This is the front face of a wall-type control cabinet that stands in the rain, 50 a year. The case behind it is 640 mm wide and 680 mm high, and its thin sheet walls are welded to this face all round. Measured from the case's lower left corner, everything in front is centred 328 mm across and 340 mm up: a switchgear plate of 548 × 600 mm, which must go in and out through this face fully wired, and a door of 574 × 634 mm that covers the way in. The door weighs about 6 kg and hangs on two weld-on hinges, 560 mm apart, on an axis 36 mm from the left edge. A rain rim of 1.5 mm sheet is welded on round the opening, inside the door.

The switchgear plate sets the opening: 554 × 608 mm leaves 3 mm at each side and 4 mm above and below. The door then overlaps the edge by 10 mm at the sides and 13 mm at top and bottom, which leaves a place for the rain rim.

The opening sits 8 mm right of the case's middle. That gives a 51 mm margin on the left, where the hinges are welded, and 35 mm on the right. Top and bottom margins are 36 mm.

I cut the frame from one piece of 2 mm DC01 by laser. It has no corner joints to weld and grind, and the opening stays square for the door. The door's weight puts only about 6 × 9.81 × 0.29 / 0.56 = 30 N sideways on each hinge, so flat sheet backed by the welded case is stiff enough.

The model, in CadQuery:

```python
"""Cabinet front.

The origin is the middle of the case's front face, 320 mm right of and 340 mm above its lower left corner; x runs right, y back into the case, z up.
"""

import cadquery as cq

TUBE = 50
HALF = TUBE / 2
MID_Z = 985
CABINET_X = (67, 707)
CABINET_Z = (MID_Z + HALF, 1690)
CABINET_W = CABINET_X[1] - CABINET_X[0]
CABINET_H = CABINET_Z[1] - CABINET_Z[0]
CABINET_CAP = 2
CABINET_MID = (sum(CABINET_X) / 2, sum(CABINET_Z) / 2)
WINDOW_X = (118, 672)
WINDOW_H = 608
WINDOW_W, WINDOW_MID = WINDOW_X[1] - WINDOW_X[0], sum(WINDOW_X) / 2

front = (
    cq.Workplane("XZ")
    .rect(CABINET_W, CABINET_H)
    .moveTo(WINDOW_MID - CABINET_MID[0], 0)
    .rect(WINDOW_W, WINDOW_H)
    .extrude(-CABINET_CAP)
)

result = front
```
